A luggage cart's sensor bridge is lowered onto its base on two legs. Beside each leg a plug must meet a socket that nobody can see. Design what leads the leg in. Datum: the floor plate's upper face under the socket's middle; y inward, z up.

- Leg: 32 × 10 mm, centred at y = −16.5. It ends on the floor plate, with 1.5 mm chamfers along its two wide faces.
- Socket: 39 × 13 mm and 20 high. It may stand up to 3 mm above the floor plate, and two M3 screws come up into it at x = ±11.
- The plug's nose is 17 mm above the leg's end. The socket itself forgives about 2 mm.
- Fitters set the bridge down up to 5 mm off across the leg's thickness, 3.5 mm along its width.
- Hand forces only.
- 120 a year.

The leg must be straight before the plug arrives. With the socket on a 2.5 mm foot its top is at 22.5 mm, so the nose meets it when the leg's end is still 5.5 mm up. The guide is therefore a funnel in its upper 14 mm and a straight pocket in its lower 8.5 mm: the leg is 3 mm into the pocket by then.

The pocket is 33 × 11 mm, half a millimetre free all round, well within what the socket forgives. The funnel opens by 3.2 mm more on each side. Play, flare and the leg's chamfer add up to 5.2 mm across the thickness; along the width it is 3.7.

The foot reaches under the socket and has two 3.4 mm holes, so the socket's own screws clamp the guide and fix both to one place. A tapered pocket with a thin lip, 1 mm at the top, is awkward to mill but prints in PA12 without a tool, and nylon doesn't scrape the leg.

The part in FreeCAD (millimetres):

```python
"""Leg guide. A funnel for an arm's leg, on a foot that lies under the socket; the origin is under the socket's middle, and -y is outward."""

import FreeCAD as App
import Part
from FreeCAD import Vector

WALL = 2.5
ARM_D = 303
CLEAR = {3: 3.4, 4: 4.5, 5: 5.5, 6: 6.6, 8: 9}
CORE_T = 10
CORE_D = ARM_D + WALL
LEG = (28, 60)
ARM_PLUG = (39, 13, 20)
ARM_PLUG_HOLES = 22
ARM_PLUG_BOSS = (7, 5)  # a plug stands on two bosses, so that the leg passes 5 from the socket
GUIDE_T = 2.5
GUIDE_WALL = 5
GUIDE_PLAY = 0.5
GUIDE_FUNNEL = (3.2, 14)
ARM_PLUG_D = CORE_D - ARM_PLUG_BOSS[1] - ARM_PLUG[1] / 2


def rounded_box(length, width, height, radius, y):
    """A box on z = 0 with rounded upright edges, centred on x, with its low side at y."""
    box = Part.makeBox(length, width, height, Vector(-length / 2, y, 0))
    return box.makeFillet(radius, [e for e in box.Edges if e.BoundBox.ZLength > height / 2])


def rectangle(length, width, y, z):
    """A rectangular wire at height z, centred on (0, y)."""
    a, b = length / 2, width / 2
    return Part.makePolygon([
        Vector(-a, y - b, z),
        Vector(a, y - b, z),
        Vector(a, y + b, z),
        Vector(-a, y + b, z),
        Vector(-a, y - b, z),
    ])


leg, high = (LEG[1] - LEG[0], CORE_T), GUIDE_T + ARM_PLUG[2]
middle, wide, way = ARM_PLUG_D - CORE_D - CORE_T / 2, leg[0] + 2 * (GUIDE_WALL + GUIDE_PLAY), [size + 2 * GUIDE_PLAY for size in leg]

deep = CORE_T + 2 * GUIDE_WALL - GUIDE_PLAY
guide = rounded_box(wide, deep, high, 2, middle - deep / 2)

foot = rounded_box(wide, ARM_PLUG[1] + GUIDE_WALL, GUIDE_T, 2, -ARM_PLUG[1] / 2 - GUIDE_WALL)
for x in (-ARM_PLUG_HOLES / 2, ARM_PLUG_HOLES / 2):
    foot = foot.cut(Part.makeCylinder(CLEAR[3] / 2, GUIDE_T + 2, Vector(x, 0, -1)))
guide = guide.fuse(foot).removeSplitter()

guide = guide.cut(Part.makeBox(way[0], way[1], high, Vector(-way[0] / 2, middle - way[1] / 2, 0)))

sections = []
for z, flare in ((high - GUIDE_FUNNEL[1], 0), (high, GUIDE_FUNNEL[0])):
    sections.append(rectangle(*[size + 2 * flare for size in way], middle, z))
guide = guide.cut(Part.makeLoft(sections, True))

result = guide
Part.show(result)
```
